- Carries rotor, brake hub and encoder of a 60 mm servo motor. Positions in mm from the mounting face, rearward negative.
- Output: 14 h6 to +30, key 5 x 5 x 20 centred at +18, M5 thread.
- Lip seal for 15 mm: 0 to +4.
- Front bearing, bore 15: -2.2 to -13.2, held both ways.
- Rotor core and end rings, bore 16: -19 to -75, fitted from the rear.
- Brake hub, bore 14, key 5 x 5 x 8: -76 to -86. Fixed brake parts behind it have a 15.5 bore.
- Rear bearing, bore 12: -105.5 to -113.5.
- Encoder hub, bore 8, 4.8 deep, on a tail 5 long behind the rear bearing, with a 0.3 shim at the tail's end; clocked by a 2 mm pin, M3 screw.
- 4.8 N m peak; 250 N across at +18; bearings pressed on with up to 5 kN, the shaft standing on its end or a shoulder.
- 20,000 a year.

Everything behind the front bearing goes on from the rear, so the steps fall that way from a 19 mm collar: 16.06 for the core, 14.02 for the brake hub, 13.97, 12.01 and 7.995 mm. The collar stops both the front bearing and the core. The 13.97 mm neck lets the hub slide past and is the rear bearing's shoulder. A ring groove, 14.3 mm at its floor, holds the front bearing from the other side.

At that groove 250 N × 20.2 mm gives 5.05 N m, or 18 MPa. Peak torque on the 11 mm left under the keyway, less the M5 hole, gives 19 MPa of shear. Pressing is harder: 5 kN on the 48 mm² shoulder at the tail makes about 100 MPa. Tempered 42CrMo4 takes this without marking.

The shaft is turned from both ends, its keyways are milled and the seats ground after hardening. Both keyways lie on one side. A slot 2.02 mm wide in the tail takes the encoder's pin.

The model, in CadQuery:

```python
"""Shaft."""

import cadquery as cq

FRONT_BEARING = (15, 35, 11, 21.4, 21.9)
FRONT_BEARING_Z = -2.2
REAR_BEARING, REAR_BEARING_Z = (12, 28, 8, 17.1, 17.7), -105.5
CLIP_GROOVE_W = 1.1
FRONT_CLIP_D = 14.3
COLLAR_Z = FRONT_BEARING_Z - FRONT_BEARING[2]
TAIL_Z = REAR_BEARING_Z - REAR_BEARING[2]
SHEET_T, SHEETS, STACK_Z = 0.5, 100, -47
STACK = SHEET_T * SHEETS
SHAFT_D, SHAFT_TIP, SHAFT_SHOULDER, END_TAP_L, END_DRILL_L = 14, 30, 5, 12, 15
KEY_W = 5
KEY_L = 20
KEY_Z = 18
KEY_DEPTH = 3
KEYWAY_W = KEY_W - 0.03  # P9
SHAFT_CHAMFER, SHOULDER_CHAMFER = 0.4, 0.2
COLLAR_D, CORE_SEAT_D, HUB_SEAT_D, NECK_D, TAIL_D, TAIL_L, PRESS, HUB_PRESS = 19, 16, 14, 13.97, 8, 5, 0.06, 0.02  # the neck, 14 f7, is the 6001's shoulder
TAIL_TAP_L, TAIL_DRILL_L, HUB_KEY_L, SLIP = 7.5, 9.5, 8, 0.005
TAIL_SLOT_W, TAIL_SLOT_L, TAIL_SLOT_DEPTH = 2.02, 3.8, 1.2  # for the encoder hub's pin
BALANCE_T = 3
BRAKE_L = 14.8
BRAKE_BACK_Z = -105
BRAKE_GAP = 0.2
ARMATURE_T = 2.8
HUB_L = 10
HUB_CLEAR = 1.2
POLE_Z = BRAKE_BACK_Z + BRAKE_L
LINING_Z = POLE_Z + BRAKE_GAP + ARMATURE_T
HUB_Z = LINING_Z + HUB_CLEAR
HUB_KEY_Z = HUB_Z + HUB_L / 2


def shaft_steps():
    """Diameter, front end, rear end and chamfer of each step, from the output to the encoder. The core's seat has a straight knurl that isn't drawn"""
    core = STACK_Z + STACK / 2 + BALANCE_T
    ends = [SHAFT_TIP, SHAFT_SHOULDER, COLLAR_Z, core, HUB_Z + HUB_L, HUB_Z, REAR_BEARING_Z, TAIL_Z, TAIL_Z - TAIL_L]
    sizes = [SHAFT_D, FRONT_BEARING[0] + 0.01, COLLAR_D, CORE_SEAT_D + PRESS, HUB_SEAT_D + HUB_PRESS, NECK_D, REAR_BEARING[0] + 0.01, TAIL_D - SLIP]
    chamfers = [SHAFT_CHAMFER, SHOULDER_CHAMFER, 0, SHAFT_CHAMFER, 0, 0, SHAFT_CHAMFER, SHAFT_CHAMFER]
    return list(zip(sizes, ends, ends[1:], chamfers))


KEYWAYS = [(KEY_Z, KEY_L), (HUB_KEY_Z, HUB_KEY_L)]

outline = []
for d, front, rear, c in shaft_steps():
    outline += [(d / 2 - c, front), (d / 2, front - c)] if front > COLLAR_Z else [(d / 2, front)]
    outline += [(d / 2, rear + c), (d / 2 - c, rear)] if front < COLLAR_Z and c else [(d / 2, rear)]

shaft = (
    cq.Workplane("XZ")
    .polyline([(0, SHAFT_TIP), *outline, (0, TAIL_Z - TAIL_L)])
    .close()
    .revolve(360, (0, 0, 0), (0, 1, 0))
)

clip_groove = (
    cq.Workplane("XY", origin=(0, 0, FRONT_BEARING_Z))
    .circle(COLLAR_D / 2)
    .circle(FRONT_CLIP_D / 2)
    .extrude(CLIP_GROOVE_W)
)
tail_slot = (
    cq.Workplane("YZ", origin=(TAIL_D / 2 - TAIL_SLOT_DEPTH, 0, TAIL_Z - TAIL_L))
    .slot2D(2 * TAIL_SLOT_L, TAIL_SLOT_W, 90)
    .extrude(TAIL_SLOT_DEPTH)
)
shaft = shaft.cut(clip_groove).cut(tail_slot)

for z, length in KEYWAYS:
    keyway = (
        cq.Workplane("YZ", origin=(SHAFT_D / 2 - KEY_DEPTH, 0, z))
        .slot2D(length, KEYWAY_W, 90)
        .extrude(KEY_W)
    )
    shaft = shaft.cut(keyway)

shaft = (
    shaft.faces(">Z").workplane()
    .cskHole(5, 6, 60, END_TAP_L)
    .faces(">Z").workplane()
    .hole(4.2, END_DRILL_L)
    .faces("<Z").workplane()
    .cskHole(3, 4, 60, TAIL_TAP_L)
    .faces("<Z").workplane()
    .hole(2.5, TAIL_DRILL_L)
)

result = shaft
```
